When a trailer is jacked up, its front fork must not drop out of the steering head. Design the retainer for the top of the kingpin.

Datum is the pin's upper end face, 40 mm in diameter with a 1 mm chamfer and an M16 thread in its centre. An M16 socket screw, with a head of 24 mm, clamps the retainer to this face. Around the pin lies the flange of a bronze bush, 0.4 mm below the end face. The flange is 52 mm across and flat from 45 mm outward.

The fork must keep turning freely. Fork, wheel and drawbar weigh about 26 kg; allow 2 kN for a jolt. It sits in the open, in rain and wash water. Forty a year.

A plain disc is enough, because the pin's end face sets the running gap. Tightening the screw clamps the disc to the pin and leaves the 0.4 mm to the bush, so the fork stays free.

The disc is 54 mm across, 2 mm more than the flange. Its hole is 17.5 mm for the M16 screw, so it can sit 0.75 mm off centre and still cover the flange all round.

In a jolt the flange pushes up about 24 mm from the centre, and the screw's head holds the disc 12 mm from it. With 2 kN spread round the head, 4.76 mm plate bends with about 85 MPa, so S235 is ample. It is laser-cut and galvanised as a loose part, with no machining: both faces are as rolled.

The model, in build123d:

```python
"""Kingpin washer, about the middle of its thickness: the face that lies on the pin's end is at z = -2.38."""

import math
from collections import namedtuple
from build123d import *

PLATE = 4.76
CLEAR = {3: 3.4, 4: 4.5, 5: 5.5, 6: 6.6, 8: 9, 10: 11, 12: 13.5, 16: 17.5}
Via = namedtuple("Via", "x y")  # in an outline: a point that an arc passes through


def sin(degrees):
    return math.sin(math.radians(degrees))


def tan(degrees):
    return math.tan(math.radians(degrees))


def outline(points, plane=Plane.XY):
    """A face through corners (x, y), rounded corners (x, y, radius) and arcs (Via)."""
    runs = []
    for before, here, after in zip([points[-1], *points], points, [*points[1:], points[0]]):
        corner = Vector(here[:2])
        if len(here) == 3:
            a, b = (Vector(before[:2]) - corner).normalized(), (Vector(after[:2]) - corner).normalized()
            half, r = a.get_angle(b) / 2, here[2]
            runs.append([corner + a * (r / tan(half)), corner + (a + b).normalized() * (r / sin(half) - r), corner + b * (r / tan(half))])
        elif isinstance(here, Via):
            runs.append([Vector(before[:2]), corner, Vector(after[:2])])
        else:
            runs.append([corner])
    edges = []
    for run, following in zip(runs, [*runs[1:], runs[0]]):
        if len(run) == 3:
            edges.append(Edge.make_three_point_arc(*run))
        if (following[0] - run[-1]).length > 1e-4:
            edges.append(Edge.make_line(run[-1], following[0]))
    return Face(Wire(edges)).transform_shape(plane.reverse_transform)


def oblong(x0, x1, y0, y1, r=None):
    return [(x, y, r) if r else (x, y) for x, y in ((x0, y0), (x1, y0), (x1, y1), (x0, y1))]


def spin(profile, place=None, mode=Mode.ADD):
    """Revolves a profile of (radius, z) about the z axis of a place."""
    plane = Plane(place or Location())
    revolve(outline(profile, Plane(plane.origin, x_dir=plane.x_dir, z_dir=-plane.y_dir)), Axis(plane.origin, plane.z_dir), mode=mode)


def turned(profile):
    with BuildPart() as part:
        spin(profile)
    return part.part


def ring(inner, outer, z0, z1):
    return oblong(inner / 2, outer / 2, z0, z1)


d = 54
t = PLATE
bore = CLEAR[16]

result = turned(ring(bore, d, -t / 2, t / 2))
```
